Each disc brush of a sweeper must be bolted to the shaft of its gear motor and come off quickly when worn.
- Datum: the top face of the brush's plastic disc; heights go up.
- Motor shaft: 15 mm thick, with a 5 mm key, 18 mm long with round ends. It runs from a 17 mm shoulder at 22 mm down to −4 mm, and has an M6 thread in its end for a screw and washer.
- Brush disc: 8 mm thick, with a 28.4 mm centre hole and three 6.6 mm holes on a 50 mm circle. Its bolts come from below.
- The motor's bracket begins at 26 mm.
- Torque 7 N·m, peak 14 N·m, with knocks from stones.
- Wet, salty dirt; 800 a year.

The brush is changed often and the hub hardly ever. So the hub stays on the shaft, and the brush comes off by three bolts from below, which screw into threads in the hub's flange.

It is turned from free-cutting steel in three steps. A 28 mm spigot, 5 mm long, centres the disc. A flange of 66 mm carries three M6 threads through its 8 mm, which leaves 5 mm of metal outside them. A 36 mm neck, 14 mm long, reaches up to the shaft's shoulder and stays 4 mm below the bracket.

The whole is 27 mm long and ends 1 mm below the shaft, so the end screw clamps the hub and not the shaft. The 15 mm bore has a broached 5 mm keyway. At 14 N·m the key presses with 1.9 kN, about 72 MPa. Yellow zinc keeps the rust off.

The part in CadQuery (millimetres):

```python
"""Brush hub. z = 0 is the spigot's lower end, 5 mm below the top face of the brush disc; z points up."""

import cadquery as cq

LEAD_IN = 0.5
BRUSH_PCD, BRUSH_PILOT, BRUSH_KEY, BRUSH_KEYWAY = 50, 28, 5, 9.8  # DIN 6885
BRUSH_HUB = [(BRUSH_PILOT, 5), (66, 8), (36, 14)]
BRUSH_HUB_BORE = 15

(spigot_d, spigot_h), (flange_d, flange_h), (boss_d, boss_h) = BRUSH_HUB

# Flange, with the spigot below and the boss above
part = (
    cq.Workplane("XY", origin=(0, 0, spigot_h))
    .circle(flange_d / 2)
    .extrude(flange_h)
    .edges("%CIRCLE")
    .chamfer(LEAD_IN)
    .faces("<Z")
    .workplane()
    .circle(spigot_d / 2)
    .extrude(spigot_h)
    .faces(">Z")
    .workplane()
    .circle(boss_d / 2)
    .extrude(boss_h)
)

# Bore, with a lead-in on each free edge
part = (
    part.faces(">Z")
    .workplane()
    .hole(BRUSH_HUB_BORE)
    .faces("<Z or >Z")
    .edges()
    .chamfer(LEAD_IN)
)

# Screw holes and keyway
part = (
    part.faces(">Z")
    .workplane(origin=(0, 0, 0))
    .polarArray(BRUSH_PCD / 2, 60, 360, 3)
    .hole(6)
    .faces(">Z")
    .workplane(origin=(0, 0, 0))
    .center(BRUSH_KEYWAY / 2, 0)
    .rect(BRUSH_KEYWAY, BRUSH_KEY)
    .cutThruAll()
)

result = part
```
